The floor and side walls of a 4U disk enclosure carry everything else, 37 kg in all, on two rack rails that run close along the walls between posts 450 mm apart, with keyholes for 8 mm heads 66 mm above the underside and 47.5, 139.5, 231.5, 415.5 and 507.5 mm behind the front edge. From the same edge and underside, the base holds disk cages 438.4 mm wide back to 160 mm, a backplane frame at 178, a fan wall at 277, supplies at the right from 437, a rear panel ending at 621, a controller 8 mm up, an ear on each side's first 27 mm, and a cover at 175.35 mm whose 4 mm pins, 168 mm up at 459 and 554 mm, drop in and slide 9 mm forward. A 3.5 x 0.3 mm flat cable must run along the right wall, 106 mm up, from the ear to 246 mm; we need 2,000 bases a year.

One sheet of galvanised steel, punched flat and folded twice, gives floor and walls without a joint, and 2,000 a year don't pay for a large die. I take 1.2 mm, which suits clinched rail studs. Ten studs share 37 kg, 36 N each on average, so the 5.4 mm holes see 36 / (5.4 x 1.2) = 5.6 MPa.

The walls stand 440.8 mm apart over their outsides and 174.5 mm high. Most rivet holes are countersunk, because some lie under the rails. The backplane frame's side screws sit in dimples 1.2 mm deep for the same reason.

L-shaped slots, 5 mm wide and open at the top, take the cover's pins. The cable enters by a notch in the right wall's front edge and a 1.5 mm slot, then lies in a channel pressed 1.5 mm outwards. Three ribs, 300 mm long, stiffen the floor behind the cages. Both walls also have fields of 3 mm vents.

The model, in FreeCAD:

```python
"""Base."""

import math
import FreeCAD as App
import Part
from FreeCAD import Vector

WIDTH, HEIGHT, DEPTH = 442.4, 176.15, 630.2
PROUD = 8.2  # tray faces before the case
SHEET, BASE_T = 0.8, 1.2  # each is bent on a radius of its own thickness
REAR = DEPTH - PROUD - SHEET
WALL_OUT = WIDTH / 2 - SHEET
WALL_IN = WALL_OUT - BASE_T
WALL_TOP = 174.5
VENT_D, VENT_PITCH, VENT_TOP = 3, 7, 155
FORE_VENT_Y, AFT_VENT_Y = 204.5, 298.5
STUD_HOLE, RAIL_Z = 5.4, 66
RAIL_YS = [47.5 + 92 * k for k in (0, 1, 2, 4, 5)]
COVER_PIN_YS = (459, 554)
COVER_PIN_Z = 168
COVER_SLIDE = 9
COVER_RIVETS, COVER_SCREWS = [(32, 167.5), (124, 167.5)], [(615, 167.5)]
SPARE_HOLES = [(217, 7.5), (264, 7.5), (217, 27), (264, 27), (566, 157), (596, 157)]
WALL_PIPS = [(241, 98), (241, 155)]
CHANNEL_YS, CHANNEL_Z, CHANNEL_W, CHANNEL_H = (23.5, 246), 106, 12, 1.5  # the panel lead's way along the right wall
LEAD_W, LEAD_NOTCH, LEAD_SLOT, LEAD_SLOT_Y = 6.5, 20, 1.5, 26  # the lead lies in a notch under the ear's leg, and enters the channel by a slot
FLOOR_RIB_YS = (235, 335, 395)
RIVET_HOLE = 3.2
FLUSH_HEAD = 5.2
FLUSH_CONE = 120
M3_CLEAR = 3.4
COLUMN, ROW = WALL_IN / 2, 28.2
CAGE_H = 3 * ROW + 3 * SHEET
CAGE_ZS = [BASE_T, BASE_T + CAGE_H]
CAGE_RIVETS = ([(62, 12.5), (106, 12.5), (150, 12.5), (22, 34), (22, 72), (106, 39.5), (62, 66.8), (150, 66.8)], [(106, 39.5), (62, 66.8), (150, 66.8)])
CAGE_EAR_SCREWS = ([(21.5, 9.3), (14.2, 25.8), (14.2, 61.8)], [(14.2, 53.8), (21.5, 65.8)])
EAR_SCREWS = [(y, z + up) for z, spots in zip(CAGE_ZS, CAGE_EAR_SCREWS) for y, up in spots]
DRIVE_L = 147
DRIVE_Y = 22
DRIVE_END = DRIVE_Y + DRIVE_L
STRIP_T = 2.0
STRIP_Y = DRIVE_END + 4.5
STRIP_STANDOFF, STANDOFF_HOLE, DIMPLE = 4, 4.2, 1.2
FRAME_Y = STRIP_Y + STRIP_T + STRIP_STANDOFF - BASE_T
FRAME_OVALS, FRAME_ROUNDS = [(187, 30), (187, 75)], [(187, 120), (193, 150)]
FAN_WALL_Y, FAN_WALL_RIVET_ZS = 277, (14, 85, 154)
PANEL_RIVET_ZS, PANEL_RIVET_Y = (12, 51, 90.5, 130), REAR - 7
FLOOR_RIVET_XS = (-140, -20, 100)
PSU_W = 73.5
PSU_PLAY = 0.3
PSU_STANDOFF = 1.5
PSU_X = WALL_IN - PSU_STANDOFF - SHEET - PSU_PLAY - PSU_W / 2
PSU_OUT = PSU_W / 2 + PSU_PLAY + SHEET
PSU_RIVET_YS = (522, 596)
PSU_RIVET_ZS = (10, 75)
PSU_FOOT_X = PSU_X - PSU_OUT - 7
CONTROLLER_AT = (-90, REAR - 82, 8)
CONTROLLER_SCREWS = [(x, y) for y in (-73, 58) for x in (-98, 0, 98)]
SIDES = (-1, 1)
RIGHT = Vector(1, 0, 0)
AFT = Vector(0, 1, 0)
BELOW = Vector(0, 0, -1)
ABOVE = Vector(0, 0, 1)


def span(size, middle=0):
    return middle - size / 2, middle + size / 2


def at(point, way, along=None):
    """A place whose z points that way."""
    along = along or (AFT if way.x else RIGHT)
    return App.Placement(Vector(*point), App.Rotation(along, way.cross(along), way, "ZXY"))


def on_wall(sides, spots, x=WALL_OUT, inward=False):
    return [at((s * x, y, z), Vector(-s if inward else s, 0, 0)) for s in sides for y, z in spots]


def slab(xs, ys, zs):
    sizes = [b - a for a, b in (xs, ys, zs)]
    return Part.makeBox(*sizes, Vector(xs[0], ys[0], zs[0]))


def placed(tool, places):
    """Copies of a tool, one at each place."""
    copies = []
    for place in places:
        copy = tool.copy()
        copy.Placement = place * tool.Placement
        copies.append(copy)
    return copies


def holes(d, places, depth=2.2):
    return placed(Part.makeCylinder(d / 2, 2 * depth, Vector(0, 0, -depth)), places)


def round_pad(d, h):
    """A round emboss, d across its top."""
    return Part.makeCone(d / 2 + h, d / 2, h)


def long_pad(l, w, r, h):
    """An emboss with a rounded rectangle, l by w, for its top, and a root 1 deep in the sheet."""
    pad = slab(span(l + 2 * h), span(w + 2 * h), (-1, h))
    pad = pad.makeFillet(r + h, [e for e in pad.Edges if e.BoundBox.ZLength > h])
    return pad.makeChamfer(h, [e for e in pad.Edges if e.BoundBox.ZMin > 0])


def strike(sheet, form, places):
    """Press a form into the sheet, each place on the face from which the form rises."""
    return sheet.fuse(placed(form, places)).cut(placed(form.translated(Vector(0, 0, -BASE_T)), places))


def trough(half_width, bottom, r):
    """A block as long as the base, with its lower long edges rounded."""
    block = Part.makeBox(2 * half_width, REAR, WALL_TOP, Vector(-half_width, 0, bottom))
    edges = [e for e in block.Edges if e.BoundBox.YLength > 1 and e.BoundBox.ZMax < bottom + 1]
    return block.makeFillet(r, edges)


RIVETS = {
    "cages": on_wall(SIDES, [(y, z + up) for z, spots in zip(CAGE_ZS, CAGE_RIVETS) for y, up in spots]),
    "fan wall": on_wall(SIDES, [(FAN_WALL_Y + 7, z) for z in FAN_WALL_RIVET_ZS]) + [at((x, FAN_WALL_Y + 7, 0), BELOW) for x in FLOOR_RIVET_XS],
    "supply cage": on_wall([1], [(y, z) for y in PSU_RIVET_YS for z in PSU_RIVET_ZS]) + [at((PSU_FOOT_X, y, 0), BELOW) for y in PSU_RIVET_YS],
    "rear panel": on_wall([-1], [(PANEL_RIVET_Y, z) for z in PANEL_RIVET_ZS]) + on_wall([1], [(PANEL_RIVET_Y, z) for z in PANEL_RIVET_ZS[2:]])
    + [at((x, PANEL_RIVET_Y, 0), BELOW) for x in FLOOR_RIVET_XS],
}
STANDOFFS = [at((CONTROLLER_AT[0] + x, CONTROLLER_AT[1] + y, 0), ABOVE) for x, y in CONTROLLER_SCREWS]
FLOOR_SCREWS = [at((k * COLUMN, FRAME_Y + 8, 0), BELOW) for k in (-1, 0, 1)]  # the frame carries the dividers' load


def vents(first, columns, rows):
    return [(first + i * VENT_PITCH, VENT_TOP - k * VENT_PITCH) for i in range(columns) for k in rows]


# floor and side walls
room = trough(WALL_IN, BASE_T, BASE_T)
base = trough(WALL_OUT, 0, 2 * BASE_T).cut(room)

for y in COVER_PIN_YS:  # L slots for the cover's pins
    base = base.cut(slab(span(WIDTH), (y - 2.5, y + COVER_SLIDE + 2.5), span(5, COVER_PIN_Z)))
    base = base.cut(slab(span(WIDTH), span(5, y + COVER_SLIDE), (COVER_PIN_Z, HEIGHT)))

# countersunk holes for flush rivets and screws
head_r, hole_r = FLUSH_HEAD / 2, RIVET_HOLE / 2
cone_h = (head_r - hole_r) / math.tan(math.radians(FLUSH_CONE / 2))
sunk = Part.makeCone(hole_r, head_r, cone_h, Vector(0, 0, -cone_h)).fuse(
    Part.makeCylinder(hole_r, BASE_T - cone_h, Vector(0, 0, -BASE_T))
)
rivet_places = [place for places in RIVETS.values() for place in places]
base = base.cut(placed(sunk, rivet_places + FLOOR_SCREWS + on_wall([-1], SPARE_HOLES[2:])))

# 2.2 of M3 thread, through wall and collar, for screws tightened to 0.5 N m
collar = Part.makeCylinder((3 + BASE_T) / 2, 1)
base = base.fuse(placed(collar, on_wall(SIDES, COVER_SCREWS, WALL_IN, True)))
base = base.cut(holes(3, on_wall(SIDES, COVER_SCREWS, WALL_IN)))

# pips, dimples, ribs and the lead's channel
pip = Part.makeCylinder(3, 0.5)
base = strike(base, pip, on_wall([-1], WALL_PIPS, WALL_IN, True))
base = strike(base, round_pad(6.5, DIMPLE), on_wall(SIDES, FRAME_ROUNDS, WALL_IN, True))
base = strike(base, long_pad(15, 7.5, 2, DIMPLE), on_wall(SIDES, FRAME_OVALS, WALL_IN, True))
base = base.cut(holes(M3_CLEAR, on_wall(SIDES, FRAME_ROUNDS + FRAME_OVALS, WALL_IN)))
base = strike(base, long_pad(300, 10, 2, 1.5), [at((0, y, BASE_T), ABOVE) for y in FLOOR_RIB_YS])
base = strike(
    base,
    long_pad(CHANNEL_YS[1] - CHANNEL_YS[0], CHANNEL_W, 2, CHANNEL_H),
    on_wall([1], [(sum(CHANNEL_YS) / 2, CHANNEL_Z)]),
)
base = strike(base, long_pad(38, 5, 2, CHANNEL_H), [at((WALL_OUT, CHANNEL_YS[1] - 2.5, 138), RIGHT, ABOVE)])

# vents
base = base.cut(holes(VENT_D, on_wall([-1], vents(FORE_VENT_Y, 5, range(11)) + vents(AFT_VENT_Y, 13, range(20)) + SPARE_HOLES[:2])))
base = base.cut(holes(VENT_D, on_wall([1], vents(FORE_VENT_Y, 5, [*range(6), 9, 10, *range(16, 22)]))))

# the lead's notch and slot
base = base.cut(slab(span(8, WALL_OUT), (0, LEAD_NOTCH), span(LEAD_W, CHANNEL_Z)))
base = base.cut(slab(span(8, WALL_OUT), span(LEAD_SLOT, LEAD_SLOT_Y), span(LEAD_W, CHANNEL_Z)))

# plain holes
base = base.cut(holes(RIVET_HOLE, on_wall(SIDES, EAR_SCREWS + COVER_RIVETS)))
base = base.cut(holes(STUD_HOLE, on_wall(SIDES, [(y, RAIL_Z) for y in RAIL_YS])))
base = base.cut(holes(STANDOFF_HOLE, STANDOFFS))

result = base.removeSplitter()
Part.show(result)
```
